Eleven sprung contacts earth a sliding drive tray to a metal face that lies 0.5 to 1.0 mm outside the tray's 0.6 mm stainless plate. They reach out through windows 4.4 wide and 13.8 long, at 8.1 mm pitch across the tray. From the windows' rear edge, the plate is flat for 2.2 mm backwards before it bends; forwards, there is room under it up to 16.2 mm, and 0.7 mm of depth throughout; under the windows' front ends a plastic floor closes this room and can bear the contacts' tips. Sideways the plate reaches 50.3 mm from the middle window. The contacts meet the face while sliding, may be pressed flush by hand, and must spring back for 300 swaps. 100,000 sets are needed a year.

Pressing flush without a set decides the thickness. I use stainless spring steel 301, 0.1 thick, made in a fine progressive die as one strip, so that eleven contacts are placed at once.

Each finger is an arch, 4 wide, whose crest stands 1.4 above the plate. In use it is pressed 0.4 to 0.9. As a beam over 13.4 mm, it gives 48EI/L³ = 1.3 N/mm. Its stress is 6Etδ/L², 645 MPa at 1 mm and 920 MPa when flush, within what hard 301 bears.

The arch slopes both ways, so it rides up on the face in either direction. Its free tip reaches 1.4 under the plate beyond the window and can't catch. As the arch flattens, the tip slides forward by about 0.9, for which there is room.

A spine 2.6 wide joins the fingers under the flat behind the windows. It is 98 long and has a 4 mm square pad at each end for welding. The pads alone would let it sag from the plate, as each finger in use pushes its root inwards with up to 0.6 N, so a laser spot behind each finger welds the spine to the flat too.

The part in CadQuery (millimetres):

```python
"""Finger strip. The windows' rear edge is at x = -5.6 and forwards is -x; the middle window is at y = 0, the plate's outer face at z = 26."""

from math import cos, radians, sin, tan
import cadquery as cq

LENGTH = 147
HEIGHT = 26
T = 0.6
FINGERS = 11
FINGER_PITCH = 8.1
FINGER_Y = [(i - (FINGERS - 1) / 2) * FINGER_PITCH for i in range(FINGERS)]
STRIP_T, STRIP_R, STRIP_HALF, STRIP_X, WELD_PAD = 0.1, 0.8, 49, (-6, -3.4), 4  # thin enough to spring back from flush
FINGER_W, NECK_W, FINGER_TIP_W = 4, 3.2, 1.4
ARCH_X, ARCH_ANGLE, ARCH_R, FINGER_END = (-19.3, -7.7), 33, 9, -20.8


def finger_line(offset):
    """A line along a finger in x and z, from the spine to the tip, offset up from its middle: ends and three arcs."""
    z, (front, rear) = HEIGHT - T - STRIP_T / 2, ARCH_X
    middle, half, angle = (front + rear) / 2, (rear - front) / 2, radians(ARCH_ANGLE)
    foot_r, crown_r = STRIP_R + STRIP_T / 2, ARCH_R + STRIP_T / 2
    foot_x, foot_z = half + foot_r * tan(angle / 2), z + foot_r
    crown_z = z + half * tan(angle) - crown_r / cos(angle)
    side = [(foot_x - (foot_r - offset) * sin(a), foot_z - (foot_r - offset) * cos(a)) for a in (0, angle / 2, angle)]
    side.append(((crown_r + offset) * sin(angle), crown_z + (crown_r + offset) * cos(angle)))
    arch = side + [(0, crown_z + crown_r + offset)] + [(-x, v) for x, v in reversed(side)]
    return [(STRIP_X[1], z + offset)] + [(middle + x, v) for x, v in arch] + [(FINGER_END, z + offset)]


def finger_plan():
    """The finger strip in plan: a spine with a weld pad at each end, and the fingers."""
    (front, rear), (tip, root) = STRIP_X, ARCH_X
    half = [(rear, NECK_W / 2), (root + 0.8, NECK_W / 2), (root + 0.2, FINGER_W / 2), (tip + 1.8, FINGER_W / 2), (FINGER_END, FINGER_TIP_W / 2)]
    finger = cq.Workplane("XY").polyline(half + [(x, -y) for x, y in reversed(half)]).close().extrude(LENGTH)
    for corner_x, radius in ((root + 0.8, 0.3), (root + 0.2, 0.3), (tip + 1.8, 1), (FINGER_END, 0.3)):
        finger = finger.edges("|Z").filter(lambda e: abs(e.Center().x - corner_x) < 0.01).fillet(radius)

    plan = cq.Workplane("XY").center((front + rear) / 2, 0).rect(rear - front, 2 * STRIP_HALF).extrude(LENGTH)
    for y in FINGER_Y:
        plan = plan.union(finger.translate((0, y, 0)))
    pads = (
        cq.Workplane("XY")
        .pushPoints([(rear - WELD_PAD / 2, side * (STRIP_HALF - WELD_PAD / 2)) for side in (-1, 1)])
        .rect(WELD_PAD, WELD_PAD)
        .extrude(LENGTH)
    )
    return plan.union(pads)


upper, lower = finger_line(STRIP_T / 2), finger_line(-STRIP_T / 2)
profile = cq.Workplane("XZ").moveTo(*lower[0])
for line in (upper, lower[::-1]):
    profile = profile.lineTo(*line[0])
    for i in (1, 4, 7):
        profile = profile.lineTo(*line[i]).threePointArc(line[i + 1], line[i + 2])
    profile = profile.lineTo(*line[-1])

strip = profile.close().extrude(STRIP_HALF, both=True).intersect(finger_plan())

result = strip
```
